- Presses on the threaded stud of a prosthetic hand, so that the wrist stays at the angle to which it was turned.
- Stud: M12 × 1.5, stainless steel, greased. It turns up to 90° each way and moves 0.4 mm along its axis as it does.
- Guide: a plain 8.5 mm bore at right angles to the stud. It ends 10 mm from the stud's axis, where an M10 thread begins.
- Behind the pad: a rubber spring, 8 mm across, pushing with 550 N.
- Wanted: about 0.5 N m of friction from this part, without damage to the stud's thread.
- It goes in from outside, down the M10 thread.
- Yearly need: 300.

The pad has to grip a steel thread for years and leave it unharmed, so it must be the softer partner. Acetal beds into the thread crests and slides evenly. At a friction of 0.15 it gives 0.15 × 550 N × 6 mm = 0.5 N m.

It is turned to 8.3 mm, which passes the M10 thread's core and slides in the 8.5 mm bore. A cradle of 6 mm radius is then milled across one end, 1 mm deep. It spreads the load over about 48 mm², or 11 MPa on average. A flat end would touch along a single line. The cradle also keeps the pad from turning.

The pad is 4 mm long. Its back then lies 9 mm from the stud's axis, still inside the plain bore, and 3 mm of solid acetal remains under the spring.

The model, in build123d:

```python
"""Friction pad. Its cradle beds into the stud's thread."""

from build123d import *

STUD_D = 12
FRICTION_PAD_D, FRICTION_PAD_LENGTH, FRICTION_PAD_CRADLE = 8.3, 4, 1
LOW = (Align.CENTER, Align.CENTER, Align.MIN)

with BuildPart() as pad:
    Cylinder(FRICTION_PAD_D / 2, FRICTION_PAD_LENGTH, align=LOW)
    with Locations((0, 0, FRICTION_PAD_CRADLE - STUD_D / 2)):
        Cylinder(STUD_D / 2, STUD_D, rotation=(0, 90, 0), mode=Mode.SUBTRACT)

result = pad.part
```
